On top of a round lifting magnet, falling and swinging scrap must be kept off a terminal box and a cable clamp near the rim. From the magnet's axis, with heights from its 800 mm top plate, the box is centred at (−141, −271) mm with a 133 mm lid and bolt heads up to 95 mm high; the clamp's 40 × 66 mm foot is centred at (10, −299) mm, its length pointing to the rim, and the cable leaves past (160, −340) mm at a height of 70 mm. The guard stands on the steel top plate in all weathers, may not project past its rim, and must leave the lid free to lift off; 200 a year.

A wall on the rim side shields box and clamp from scrap that swings in. On its own it misses half its task: scrap that falls inside the wall still strikes the lid, the clamp and the cable between them. So a removable cover lies on the wall, over all three. It is a part of its own, which I ask of its designer, and no magnet may go to work without it. It is laser-cut from 8 mm S235 and follows the wall's outer face, from the wall's end beside the box to 100 mm past the middle of the middle flat on the clamp's side. It reaches 160 mm in from that flat, 3 mm past the lid's far edge. Two countersunk M8 × 25 screws, 100 mm apart and 10 mm in from the flat, set in thread adhesive and flush so that scrap can't batter their heads, hold it to two 20 mm blocks, tapped M8 and welded inside the middle flat level with its top. Three feet of 20 mm square bar, 100 mm long and welded under the cover, stand on the top plate. They are centred 135 mm in from the flat, at 182 and 20 mm from its middle on the box's side and 85 mm on the clamp's; the one beyond the box passes 7 mm from the lid and 12 mm from the lifting bracket's base. With the screws out, the 3.9 kg cover comes off, the lid lifts free, and box and clamp are open from above for a spanner. A heavy blow can still bend the cover down to the lid's bolt heads; a bent cover is replaced. I make the wall of 8 mm S235, laser-cut and bent twice on the brake, then stitch-welded to the top plate.

Three flats follow the rim more cheaply than a rolled curve. The middle one is 135 mm long, and each wing turns inward by 17°. Set 377 mm from the axis and turned 7° towards the box, the wall clears the lid by about 9 mm, and its outermost corner is at a radius of 398 mm, inside the rim's 400.

It is 100 mm high, which carries the cover 5 mm over the bolt heads, so a flat piece of scrap dragged across lands on the guard first. The inner bend radius is 16 mm, two thicknesses, which the plate takes without cracking.

The part in CadQuery (millimetres):

```python
"""Guard. The inner face of its middle flat lies on y = 0."""

from math import cos, radians, sin, tan
import cadquery as cq

GUARD_T, GUARD_H, GUARD_FLAT, GUARD_BEND, GUARD_R = 8, 100, 135, 17, 16
BLOCK, M8_CORE = 20, 6.8
SCREWS = [(-50, BLOCK / 2), (50, BLOCK / 2)]  # for the removable cover, a part of its own


def polar(radius, angle):
    return radius * cos(radians(angle)), radius * sin(radians(angle))


x, y = polar(GUARD_FLAT, GUARD_BEND)
tx, ty = polar(GUARD_T, GUARD_BEND - 90)  # across the thickness of the bent flat
corner = GUARD_FLAT / 2 + GUARD_T * tan(radians(GUARD_BEND / 2))

wall = (
    cq.Workplane("XY")
    .polyline([
        (-GUARD_FLAT / 2 - x, y),
        (-GUARD_FLAT / 2, 0),
        (GUARD_FLAT / 2, 0),
        (GUARD_FLAT / 2 + x, y),
        (GUARD_FLAT / 2 + x + tx, y + ty),
        (corner, -GUARD_T),
        (-corner, -GUARD_T),
        (-GUARD_FLAT / 2 - x - tx, y + ty),
    ])
    .close()
    .extrude(GUARD_H)
    # inside of the bends, then outside
    .edges("|Z").edges(">>Y[1]").fillet(GUARD_R)
    .edges("|Z").edges("<Y").fillet(GUARD_R + GUARD_T)
)

# welded inside the middle flat, and tapped M8 through
blocks = (
    cq.Workplane("XY", origin=(0, 0, GUARD_H))
    .pushPoints(SCREWS).rect(BLOCK, BLOCK)
    .pushPoints(SCREWS).circle(M8_CORE / 2)
    .extrude(-BLOCK)
)

result = wall.union(blocks)
```
